Datum: centre of the front face; x across, z up.

- Job: frame of a 1U rack panel that holds a brush curtain, with cords passing through.
- Strip brush (bought): steel back 4.8 wide, 5 high, 419 long, lower edges chamfered 0.8; 29 mm bristles hang from it. The back stays hidden, and stays in with the ears off.
- Ears: the body ends at x = ±220. A tongue 2 thick and 37.5 high lies behind the face from x = ±210 outward. M3 screws enter from the front at x = ±213.5, z = ±10.
- Height with finish: 43.65 at most.
- Opening: at least 350 wide, for plugs 20 high.
- Loads: 30 N of cords on the lower edge, sag up to 1 mm; 50 N by hand, no lasting bend.
- No sharp edges under cords; no tumbling or hand deburring.
- 60,000 a year, used indoors.

A flat frame this slender would fold under a hand, so both long edges turn rearward. The body is 1.2 mm DC01 steel, punched flat, roll formed and powder coated: six bends in 60,000 bodies are too many for a press brake.

The 388 x 29 mm window leaves 7.2 mm rails. With clamped ends, 30 N sags the lower one by 30 x 388³/(192 x 210,000 x 125) = 0.35 mm.

Above, the lip forms a 5.3 mm groove for the 4.8 mm brush back, with room for powder. Its 45° hook carries the back. Dents 1.2 mm deep, made past both ends once the brush is in, narrow the groove to 4.1 mm and trap it.

Below, the lip rises level with the sill and curls in. Ordinary cords lie on its 2.4 mm bend and on the window's rolled front edge, clear of the burr. The curl stops 2.9 mm behind the face, so the 2 mm tongue passes. Clearance holes are 3.4 mm.

The model, in CadQuery:

```python
"""Body. Rolled C-section with the window: a groove for the brush behind the upper rail, a box behind the lower one."""

from math import asin, cos, degrees, radians, sin
import cadquery as cq

HEIGHT = 43.4
BODY_L, DEPTH = 440, 7.7
BODY_T, BODY_R = 1.2, 1.2  # sheet and inside bend radius
WINDOW_L, WINDOW_H, WINDOW_R = 388, 29, 0.6  # the punch rounds the square corners
WINDOW_EDGE = 0.3  # rolled over by the punch, on the front
SCREW_IN, SCREW_Z, CLEAR_D = 6.5, 20, 3.4  # from the body's end, apart, clearance hole for M3 to ISO 273
LIP, HOOK, HOOK_ANGLE = 2.6, 1.6, 45  # the upper lip and its hook make the groove that the brush slides into
CURL, CURL_ANGLE = 1.2, 90  # the lower lip rises to the sill's height and curls in, short of the tongues; cords run over its bend
RAIL = (HEIGHT - WINDOW_H) / 2
FACE, FLANGE, RETURN = (size - 2 * (BODY_R + BODY_T) for size in (HEIGHT, DEPTH, RAIL))  # the flats between the bends
HALVES = {-1: ((FACE / 2, FLANGE, RETURN, CURL), (90, 90, CURL_ANGLE)),
          1: ((FACE / 2, FLANGE, LIP, HOOK), (90, 90, HOOK_ANGLE))}
TONGUE_L = 10
BRUSH_L = BODY_L - 2 * TONGUE_L - 1  # the tongues stop it at both ends
STAKE_R, STAKE_H = 2.5, 1.2  # the punch's radius and the dent's depth
STAKE_X, STAKE_Z = BRUSH_L / 2 + STAKE_R, (FACE - LIP) / 2
staked = True


def draw_side(outline, heading, flats, turns, radius):
    """Draw one side of the sheet, flat by flat, with a tangent arc at each bend."""
    outline = outline.polarLine(flats[0], heading)
    for turn, length in zip(turns, flats[1:]):
        chord = 2 * radius * sin(radians(abs(turn) / 2))
        direction = radians(heading + turn / 2)
        heading += turn
        outline = (
            outline.tangentArcPoint((chord * cos(direction), chord * sin(direction)))
            .polarLine(length, heading)
        )
    return outline, heading


body = cq.Workplane("YZ")
for up, (flats, bends) in HALVES.items():
    # out along the outside of the bends, across the sheet's edge, back along the inside
    outline, heading = draw_side(
        cq.Workplane("YZ"), up * 90, flats, [-up * angle for angle in bends], BODY_R + BODY_T
    )
    outline = outline.polarLine(BODY_T, heading - up * 90)
    outline, heading = draw_side(
        outline, heading - up * 180, flats[::-1], [up * angle for angle in bends[::-1]], BODY_R
    )
    body = body.union(outline.close().extrude(BODY_L / 2, both=True))

window = (
    cq.Workplane("XZ")
    .rect(WINDOW_L, WINDOW_H)
    .extrude(-BODY_T)
    .edges("|Y")
    .fillet(WINDOW_R)
)
body = (
    body.cut(window)
    .faces("<Y")
    .edges(cq.selectors.BoxSelector(
        (-WINDOW_L / 2 - 1, -1, -WINDOW_H / 2 - 1),
        (WINDOW_L / 2 + 1, 1, WINDOW_H / 2 + 1),
    ))
    .fillet(WINDOW_EDGE)
)

screw_holes = (
    cq.Workplane("XZ")
    .rarray(BODY_L - 2 * SCREW_IN, SCREW_Z, 2, 2)
    .circle(CLEAR_D / 2)
    .extrude(-BODY_T)
)
body = body.cut(screw_holes)

if staked:
    stakes = (
        cq.Workplane("XZ", origin=(0, STAKE_R - STAKE_H, 0))
        .pushPoints([(-STAKE_X, STAKE_Z), (STAKE_X, STAKE_Z)])
        .sphere(STAKE_R, angle1=degrees(asin(1 - STAKE_H / STAKE_R)))
    )
    body = (
        body.union(stakes.translate((0, DEPTH - BODY_T, 0)))
        .cut(stakes.translate((0, DEPTH, 0)))
    )

result = body
```
